We need the left control surface of a swept flying-wing drone. It swings 25 degrees up and down on a film hinge along its top edge, with 0.13 N m of air load at 25 m/s.

Datum: the hinge line, in the top surface; u outboard, v aft, in mm. The hinge is swept 25 degrees.
- The wing's rear face is upright at v = -0.75, and the wing is 10 thick there.
- The wing's tip wall starts at u = 415 and runs parallel to flight.
- The propeller's tips pass at about u = 43, v = 48; all inboard of that is swept.
- A nylon drive fitting lies in the part: a plate from u = 33 to 75, v = 8.3 to 22.5, its top 3 below the surface. Its inner end slants from u = 33 at the front to u = 45.5 at the back; there a riser, 2.4 thick along u, stands up to the surface against the part's inner end.
- A 4 mm carbon tube runs from u = 39 to 399 at v = 14, its axis 6.6 below the surface.

Chord: about 66 along the flight. No foamed wall under 3 mm. 1,500 a year.

The tube carries the twist, so the elevon itself only has to hold its shape at low weight. It is moulded solid from polypropylene bead foam, 9.5 mm thick near the hinge and 3.5 mm at the trailing edge, which the press can still fill.

The front face leans back 25 degrees from the top edge. At 25 degrees down it stands upright too, 1.4 mm clear of the wing's face. With the top gap at 1.5 mm, the hinge film bridges very little.

A square inner end would run into the propeller. It is cut away on a curve that passes more than 10 mm outside the tips. The outer end stays 2.5 mm off the wing's tip, because on a swept hinge it moves outboard as it goes down.

Fitting and tube are laid in from below, in an open pocket and groove. The tube ends up flush with the underside, and 3 mm of foam remains above the fitting's plate. In front of the fitting's pocket the foam narrows to 3.1 mm at the underside, where it needs 3 mm. That sets the front face's lean: at 30 degrees only 2.1 mm would be left there, 0.9 mm short.

The part in build123d (millimetres):

```python
"""Left elevon."""

import math
from functools import cache
from build123d import *

GATE_ROOM = (4, 0.7)  # width and depth of the relief in the foam that clears the vestige of a moulding's gate
HINGE_AT = (70, 288)
HINGE_SWEEP = 25
ELEVON_CHORD, ELEVON_END_X, ELEVON_GAP = 66, 444, 1.5
MARK_D, MARK_DEPTH, MARK_PITCH = 3.5, 0.3, (27, 20)  # marks of the steam vents
BEVEL = 25  # lean of the front face; more would thin the foam before the fitting's pocket
ELEVON_THICK = 9.5
ELEVON_EDGE = 3.5
ELEVON_ROOT = (31, 5)
ELEVON_CURVE = [(51, 35), (70, 50), (92, 58)]
ELEVON_CURVE_END = 116
ROD_D = 4
ROD_V = 14
ROD_U = (39, 399)
RISER, RISER_U = [(33, 8.3), (45.5, 22.5)], 2.4
FITTING_END = 75
FITTING_Z = -3
FITTING_T = 1.6
FITTING_GATE = (FITTING_END, ROD_V, FITTING_Z)  # on the end of its base plate


def cos(a):
    return math.cos(math.radians(a))


def tan(a):
    return math.tan(math.radians(a))


def prism(corners, z0, z1, radius=0, draft=0):
    """An outline drawn at z0 and extruded to z1, narrowing by the draft."""
    with BuildPart() as part:
        with BuildSketch(Plane.XY.offset(z0)) as sketch:
            Polygon(*corners, align=None)
            if radius:
                fillet(sketch.vertices(), radius)
        extrude(amount=abs(z1 - z0), dir=(0, 0, 1 if z1 > z0 else -1), taper=draft)
    return part.solid()


def block(x, y, z, radius=0, draft=0):
    return prism([(x[0], y[0]), (x[1], y[0]), (x[1], y[1]), (x[0], y[1])], *z, radius, draft)


def about(middle, size):
    return middle - size / 2, middle + size / 2


def post(x, y, z0, z1, d0, d1=None):
    """A round from z0 to z1, tapering from d0 to d1."""
    base = Plane((x, y, z0), z_dir=(0, 0, 1 if z1 > z0 else -1))
    return Solid.make_cone(d0 / 2, d1 / 2, abs(z1 - z0), base) if d1 else Solid.make_cylinder(d0 / 2, abs(z1 - z0), base)


def gate_room(gate, way, high):
    """The relief before a gate that faces so many degrees from +x"""
    wide, deep = GATE_ROOM
    return block((-deep, deep), about(0, wide), (0, high)).moved(Pos(*gate) * Rot(0, 0, way))


def riser(side):
    return [(u + side * RISER_U, v) for u, v in RISER]


@cache
def elevon_blank():
    front, back = ELEVON_GAP / 2, ELEVON_CHORD * cos(HINGE_SWEEP)
    end = lambda v: (ELEVON_END_X - HINGE_AT[0]) / cos(HINGE_SWEEP) + v * tan(HINGE_SWEEP)
    with BuildPart() as part:
        with BuildSketch(Plane.YZ):
            Polygon((front, 0), (front + ELEVON_THICK * tan(BEVEL), -ELEVON_THICK), (back, -ELEVON_EDGE), (back, 0), align=None)
        extrude(amount=460, dir=(1, 0, 0))
        with BuildSketch(Plane.XY.offset(1)):
            with BuildLine():
                Polyline((ELEVON_ROOT[0], 0), ELEVON_ROOT, *riser(1), ELEVON_CURVE[0])
                Spline(*ELEVON_CURVE, (ELEVON_CURVE_END, back + 0.2))
                Polyline((ELEVON_CURVE_END, back + 0.2), (end(back) - 7, back + 0.2), (end(back - 4), back - 4), (end(0), 0), (ELEVON_ROOT[0], 0))
            make_face()
        extrude(amount=15, dir=(0, 0, -1), mode=Mode.INTERSECT)
    return part.solid()


def elevon_marks():
    step = MARK_PITCH[0] / cos(HINGE_SWEEP)
    return [post(3 * step + k * step + v * tan(HINGE_SWEEP), v, -MARK_DEPTH, 0, MARK_D) for k in range(11) for v in (14, 32, 50)]


def elevon_seats():
    """Pocket of the root fitting, with a relief at its gate, and groove of the rod, in the underside"""
    low = FITTING_Z - FITTING_T
    return [prism([*riser(-1), (FITTING_END, RISER[1][1]), (FITTING_END, RISER[0][1])], FITTING_Z, -15),
            gate_room(FITTING_GATE, 0, -ELEVON_THICK), block((FITTING_END - 1, ROD_U[1]), about(ROD_V, ROD_D), (low, -15))]


@cache
def make_left_elevon():
    with BuildPart() as part:
        add(elevon_blank())
        add(elevon_marks(), mode=Mode.SUBTRACT)
        for seat in elevon_seats():
            add(seat, mode=Mode.SUBTRACT)
    return part.part


result = make_left_elevon()
```
